A claw hangs from this shaft and turns endlessly on it. Stations are in mm below the top of the wrist. Two 6804 bearings (20 mm bore) sit at 5–12 and 101–108. A gear at 108–138 drives the shaft, and the claw's body at 138–165 is driven by it. Both are bored 20 mm, with keyways for 6 × 6 keys, and have set screws at 128 and 147 on the side away from the keys. A 3 mm cable comes down from a slip ring, whose 7.8 mm stem enters the top of the shaft, and leaves toward the front at 159. Torque peaks at 28 N m. When the claw strikes something, bending reaches 75 N m. The claw and 10 kg hang on the shaft. Build rate: 25 a year.

The cable decides that the shaft is hollow: an 8 mm bore takes the slip ring's stem and the lead, and a 5 mm side hole at 159 lets the lead out.

I start from 20 mm ground, hardened shafting, cut to 164.5 mm. The bearings fit its outside as bought, so no seat needs grinding.

Bearing, gear and claw body fill 101 to 165 without gaps. A circlip groove at each end of that stack holds it together and carries the hanging load.

Two keyways, 16 mm long, take the torque. At 28 N m a key carries 2.8 kN, over 10 mm of straight flank. Shallow flats under the two set screws keep their burrs below the surface, so the parts still slide off; the screws only take out play.

With bore, keyway and flat cut, about 570 mm³ of section modulus remains. 75 N m then gives 132 MPa, which this steel carries easily.

The part in build123d (millimetres):

```python
"""Roll shaft. Keys carry the torque. Bearing, gear and claw are stacked between two DIN 471 circlips; set screws in the sunk flats take out the play."""

from build123d import *

PY = (0, 1, 0)
PZ = (0, 0, 1)
CUT = Mode.SUBTRACT


def grid(xs, ys):
    return [(x, y) for x in xs for y in ys]


def both(size):
    return -size, size


BASE_TOP = -101
ROLL_SHAFT = (-168.5, -4)
ROLL_FLATS = (-128, -147)
ROLL_KEYS = (-120, -146)
ROLL_KEY_L = 16
CLAW_ROOF = -165
LEAD_HOLE_Y = -159


def on(at, way=PZ, x=None):
    """A place whose z points that way."""
    return Plane(at, x_dir=x, z_dir=way).location


def outline(*corners, plane=Plane.XY):
    """A sketch through corners (x, y), or (x, y, radius) where they are rounded."""
    with BuildSketch() as sketch:
        with BuildLine():
            Polyline([c[:2] for c in corners], close=True)
        make_face()
        for x, y, radius in (c for c in corners if len(c) == 3):
            fillet(sketch.vertices().sort_by_distance((x, y, 0))[0], radius)
    return plane * sketch.sketch


def plate(thickness, *corners, plane=Plane.XY, mode=Mode.ADD):
    extrude(outline(*corners, plane=plane), thickness, dir=plane.z_dir, mode=mode)


def turned(*corners, at=Location(), mode=Mode.ADD):
    """Revolves a half section about z. Corners are (diameter, z), or (diameter, z, chamfer)."""
    points, ring = [], [Vector(c[0] / 2, c[1]) for c in corners]
    for k, corner in enumerate(corners):
        near = (ring[k - 1], ring[(k + 1) % len(ring)])
        points += [ring[k] + (p - ring[k]).normalized() * corner[2] for p in near] if len(corner) == 3 else [ring[k]]
    revolve(at * outline(*[(p.X, p.Y) for p in points], plane=Plane.XZ), Axis.Z.located(at), mode=mode)


def block(xs, ys, zs, radius=0, mode=Mode.ADD):
    """A block between limits, with its edges along z rounded."""
    corners = [(xs[0], ys[0]), (xs[1], ys[0]), (xs[1], ys[1]), (xs[0], ys[1])]
    plate(zs[1] - zs[0], *[(*c, radius) if radius else c for c in corners], plane=Plane.XY.offset(zs[0]), mode=mode)


def bore(at, way, d, depth, lead=0):
    """A hole, with a lead-in chamfer or countersink at its mouth."""
    mouth = [(d + 2 * lead, 0), (d, lead)] if lead else [(d, 0)]
    turned((0, 0), *mouth, (d, depth), (0, depth), at=on(at, way), mode=CUT)


low, high = ROLL_SHAFT
grooves = [corner for z in (CLAW_ROOF - 1.3, BASE_TOP) for corner in ((20, z), (19, z), (19, z + 1.3), (20, z + 1.3))]
with BuildPart() as piece:
    turned((8, low), (20, low, 0.5), *grooves, (20, high, 0.5), (8, high))
    for z in ROLL_FLATS:
        block(both(10), (9, 11), (z - 3.5, z + 3.5), mode=CUT)
    with BuildSketch(Plane.XZ.offset(6.5)):
        with Locations(grid((0,), ROLL_KEYS)):
            SlotOverall(ROLL_KEY_L, 6, rotation=90)
    extrude(amount=4, mode=CUT)
    bore((0, -10, LEAD_HOLE_Y), PY, 5, 8)

result = piece.part
```
